Inside a robot's roll drive, two intermediate shafts each take torque from a pressed-on wheel and hand it on through a small gear. One design serves both places.

Measured from one end face:

- Ball bearings at both ends: bore 10 mm, width 8 mm, 49 mm over their outer faces.
- Wheel: bore 12 mm, from 10 to 23 mm, with a 4 × 4 × 10 key as a safeguard.
- Output: a 5:1 step down to an 85-tooth gear, module 1.5, 20°, 13 mm wide, from 25 to 38 mm, at 76.5 mm centres. In the other place the mate has 55 teeth.
- Worst torque: 32 N m, reversing.
- Oil bath.

Play matters, since it shows at the tool. Yearly need: 600.

An 85-tooth mate at 5:1 leaves 17 teeth, so the gear is only 28.5 mm over its tips. That is too small for a separate pinion on a stout shaft, and the two become one piece.

At 32 N m the tooth force is 32 / 0.01275 = 2,510 N, and the root sees about 2,510 / (13 × 1.5 × 0.30) = 430 MPa. Plain C45 would be at or past its yield, so the part is 16MnCr5: turned, hobbed, case-hardened, then ground.

From one end the steps are 10 mm for the bearing, 12.03 mm for the wheel, and an 18 mm collar that stops the wheel at 23 mm. Past the teeth a 14 mm shoulder locates the second bearing.

The 0.03 mm press grips with about 90 N m at nominal size, so torque passes without play; the key, in a seat 2.5 mm deep, is the safeguard. The teeth are thinned by only 0.015 mm.

The model, in CadQuery:

```python
"""Layshaft."""

import math
import cadquery as cq

PRESS = 0.03
GROUND = 0.01
EDGE = 0.3

BEARING_BORE, BEARING_WIDTH = 10, 8  # 6000
KEY_WIDTH, KEY_LENGTH, KEY_SUNK = 4, 10, 2.5  # DIN 6885

MODULE, TEETH = 1.5, 17
PINION_START, PINION_END = 25, 38
WHEEL_START, WHEEL_END = 10, 23
WHEEL_BORE = 12
LAYSHAFT_LENGTH = 49
LAY_KEY_Z = (WHEEL_START + WHEEL_END) / 2


def polar(radius, angle):
    return radius * math.cos(math.radians(angle)), radius * math.sin(math.radians(angle))


def half_tooth(radius):
    """Half the angle that a 20 degree involute tooth takes at a radius."""
    pressure = math.radians(20)
    roll = math.acos(min(MODULE * TEETH / 2 * math.cos(pressure) / radius, 1))
    return math.degrees((math.pi / 2 - GROUND) / TEETH + math.tan(pressure) - pressure - math.tan(roll) + roll)


def flank(tooth, way, radius):
    return polar(radius, tooth * 360 / TEETH + way * half_tooth(radius))


# The half section (radius, z) of the turned piece, its square edges chamfered
journal = BEARING_BORE / 2
wheel_seat = (WHEEL_BORE + PRESS) / 2
collar = 18 / 2
tip = MODULE * (TEETH + 2) / 2
shoulder = 14 / 2
shoulder_end = LAYSHAFT_LENGTH - BEARING_WIDTH

points = [
    (0, 0),
    (journal - EDGE, 0),
    (journal, EDGE),
    (journal, BEARING_WIDTH),
    (wheel_seat - EDGE, BEARING_WIDTH),
    (wheel_seat, BEARING_WIDTH + EDGE),
    (wheel_seat, WHEEL_END),
    (collar - EDGE, WHEEL_END),
    (collar, WHEEL_END + EDGE),
    (collar, PINION_START),
    (tip - EDGE, PINION_START),
    (tip, PINION_START + EDGE),
    (tip, PINION_END - EDGE),
    (tip - EDGE, PINION_END),
    (shoulder, PINION_END),
    (shoulder, shoulder_end - EDGE),
    (shoulder - EDGE, shoulder_end),
    (journal, shoulder_end),
    (journal, LAYSHAFT_LENGTH - EDGE),
    (journal - EDGE, LAYSHAFT_LENGTH),
    (0, LAYSHAFT_LENGTH),
]
piece = cq.Workplane("XZ").polyline(points).close().revolve(360, (0, 0, 0), (0, 1, 0))

# Keyseat
keyseat = (
    cq.Workplane("YZ", origin=(wheel_seat, 0, LAY_KEY_Z))
    .slot2D(KEY_LENGTH, KEY_WIDTH, 90)
    .extrude(-KEY_SUNK)
)

# Involute teeth, the first centred on +x
root, outside = MODULE * (TEETH / 2 - 1.25), MODULE * (TEETH / 2 + 1.1)
foot = max(root, MODULE * TEETH / 2 * math.cos(math.radians(20)))
middle = foot + (outside - foot) * 0.45

gaps = (
    cq.Workplane("XY", origin=(0, 0, PINION_START))
    .circle(outside + MODULE)
    .moveTo(*flank(0, -1, foot))
)
for k in range(TEETH):
    gaps = (
        gaps.threePointArc(flank(k, -1, middle), flank(k, -1, outside))
        .lineTo(*flank(k, 1, outside))
        .threePointArc(flank(k, 1, middle), flank(k, 1, foot))
        .lineTo(*flank(k, 1, root))
        .lineTo(*flank(k + 1, -1, root))
        .lineTo(*flank(k + 1, -1, foot))
    )
gaps = gaps.close().extrude(PINION_END - PINION_START)

result = piece.cut(keyseat).cut(gaps)
```
